- The tip of a syringe's plunger. It pushes a cartridge's rubber stopper, grips it for drawing back, and also pulls open a lock.
- Datum: the plunger rod's front face; distances run forward.
- Rod: 4.9 mm diameter, tapped M3 x 0.5 for 7 mm.
- Cartridge: 6.85 mm bore.
- Lock sleeve: reached by pulling back. It has a recess 6.2 mm wide and 11 mm deep, with a 5.0 mm rod hole in its floor. The tip must catch on the floor and end at least 3 mm inside the recess's mouth.
- Barrel's front wall: 11 mm away with the plunger forward and no cartridge. The point must not touch it.
- Loads: 100 N push; 30 N pull from the stopper; up to 100 N pull on the lock.
- Wears, so the user replaces it with a spanner.
- Steam at 134 °C; 600 a year, plus spares.

The point has to enter rubber again and again, so it is 420 stainless, turned, milled, hardened and then ground on its edges. The blade is 5 mm long and 1 mm thick, with a 60° point. It widens to 3 mm, then drops to a 1.8 mm neck, which leaves a 0.6 mm barb on each side. The neck's 1.7 mm² carries the 30 N pull at 18 MPa.

Behind it a 5.8 mm collar, 2.5 mm long, does two jobs. Its front pushes the stopper at the blade's root. Its back overlaps the 5.0 mm hole in the recess's floor, on about 5 mm², so a 100 N pull presses at some 20 MPa. Two flats 5 mm apart take the spanner.

Blade and collar are 7.5 mm long together, which leaves 3.5 mm both inside the recess and before the front wall. The M3 shank has a 2.3 mm relief, so the collar seats flat on the rod.

The model, in OpenSCAD:

```openscad
// Harpoon. The point is at z = 0 and z runs back; the rod's front face, the brief's datum, is at z = 7.5.

$fn = 96;

EDGE = 0.3;
BLADE_L = 5;
BLADE_T = 1;
POINT_ANGLE = 30;
BEVEL_ANGLE = 40;
BARB_D = 3;
NECK_D = 1.8;
NECK_L = 2;
COLLAR_D = 5.8;  // enters the cartridge's 6.85 bore
COLLAR_L = 2.5;
COLLAR_AF = 5;  // flats for a spanner of 5
SHANK_D = 3;
SHANK_L = 6;
SHANK_RELIEF_D = 2.3;
SHANK_RELIEF_L = 1;

// both edges are ground from both sides
module bevels() {
    x = BLADE_L * tan(POINT_ANGLE);
    y = BLADE_L * sin(POINT_ANGLE) * tan(BEVEL_ANGLE);
    scale([x, y, 1])
        cylinder(h = BLADE_L, r1 = 0, r2 = 1, $fn = 4);
}

module blade() {
    intersection() {
        rotate_extrude()
            polygon([
                [0, 0],
                [BARB_D / 2, 0],
                [BARB_D / 2, BLADE_L - NECK_L],
                [NECK_D / 2, BLADE_L - NECK_L],
                [NECK_D / 2, BLADE_L],
                [0, BLADE_L]
            ]);
        translate([-BARB_D, -BLADE_T / 2, 0])
            cube([2 * BARB_D, BLADE_T, BLADE_L]);
        bevels();
    }
}

// collar: pushes the stopper and pulls the sleeve
module collar() {
    intersection() {
        rotate_extrude()
            polygon([
                [0, 0],
                [COLLAR_D / 2 - EDGE, 0],
                [COLLAR_D / 2, EDGE],
                [COLLAR_D / 2, COLLAR_L],
                [0, COLLAR_L]
            ]);
        translate([-COLLAR_D, -COLLAR_AF / 2, 0])
            cube([2 * COLLAR_D, COLLAR_AF, COLLAR_L]);
    }
}

module shank() {
    rotate_extrude()
        polygon([
            [0, 0],
            [SHANK_RELIEF_D / 2, 0],
            [SHANK_RELIEF_D / 2, SHANK_RELIEF_L],
            [SHANK_D / 2, SHANK_RELIEF_L],
            [SHANK_D / 2, SHANK_L - EDGE],
            [SHANK_D / 2 - EDGE, SHANK_L],
            [0, SHANK_L]
        ]);
}

union() {
    translate([0, 0, BLADE_L]) collar();
    blade();
    translate([0, 0, BLADE_L + COLLAR_L]) shank();
}
```
